- Protects a live power distribution board in a drone's body from drizzle, dropped screws and motor leads that slide over it as the arms fold.
- Datum: board origin, y aft, heights from the board's upper face, mm.
- The board is T-shaped: x ±25 from y -21 to 12, x ±56 from y 12 to 28. Its M3 fixings are at (±18, -16.5) and (±51.5, 16.5).
- Solder pins stand 1.6 high. Supply leads leave over the aft edge, up to 3.9 high.
- The sliding leads come down to 5.2.
- A cable socket at (0, 24.7), which feeds the autopilot 5.3 V, must stay reachable.
- 14.8 V, 90 A in a climb; -10 to 45 °C.
- 2,000 a year.

There is only 1.3 mm of height between the supply leads underneath and the sliding leads above. A sheet 0.8 mm thick, held 4 mm over the board, fits with about 0.4 mm left on top; a 1.6 mm sheet would rub.

It must not conduct, since a dropped screw could press it toward 90 A terminals. Glass-epoxy insulates and stays flat at this thickness. It is drilled and routed by a board maker, with no mould to pay for.

The outline repeats the board's T, so every 14.8 V terminal is covered, and its four 3.2 mm holes use the board's own fixings. A notch 15 mm wide and 7.5 mm deep in the aft edge leaves the socket free, so the cable can be plugged with the cover on. That notch is also the one place where water can drip straight onto the board. The board is lacquered, but the socket's contacts are not, and water between them can upset the autopilot in flight. The cover cannot keep drizzle off them without closing the way to the socket, so I have the socket filled with silicone dielectric grease before the cable is plugged in. The contacts wipe through the grease where they touch, and it keeps water out of the space between them. Unplugging the cable drags some of it out, so the socket is filled again each time before the cable goes back.

The model, in CadQuery:

```python
"""Board cover. Keeps rain, dropped bolts and the moving motor leads off the live board; notched at the autopilot's socket.

x and y are the board's own; z = 0 is the cover's underside, 4 mm above the board's upper face."""

import cadquery as cq

COVER_T = 0.8
PDB_OUTLINE = [(25, -21), (25, 12), (56, 12), (56, 28)]
CORNER_R = 2
PDB_HOLES = [(18.0, -16.5), (51.5, 16.5)]
PDB_SOCKET, SOCKET_WAY = (0.0, 24.7), (15.0, 15.0)  # open to drizzle: the socket is filled with dielectric grease
BOARD_HOLE = 3.2


def both(*points):
    """Each point and its mirror image across the body's centre line."""
    return [(side * x, y) for x, y in points for side in (1, -1)]


def whole(half):
    return half + [(-x, y) for x, y in reversed(half)]


socket = (
    cq.Workplane("XY")
    .center(PDB_SOCKET[0], PDB_OUTLINE[-1][1])
    .rect(*SOCKET_WAY)
    .extrude(COVER_T)
    .edges("|Z")
    .fillet(CORNER_R)
)

cover = (
    cq.Workplane("XY")
    .polyline(whole(PDB_OUTLINE))
    .close()
    .extrude(COVER_T)
    .edges("|Z")
    .fillet(CORNER_R)
    .pushPoints(both(*PDB_HOLES))
    .circle(BOARD_HOLE / 2)
    .cutThruAll()
    .cut(socket)
)

result = cover
```
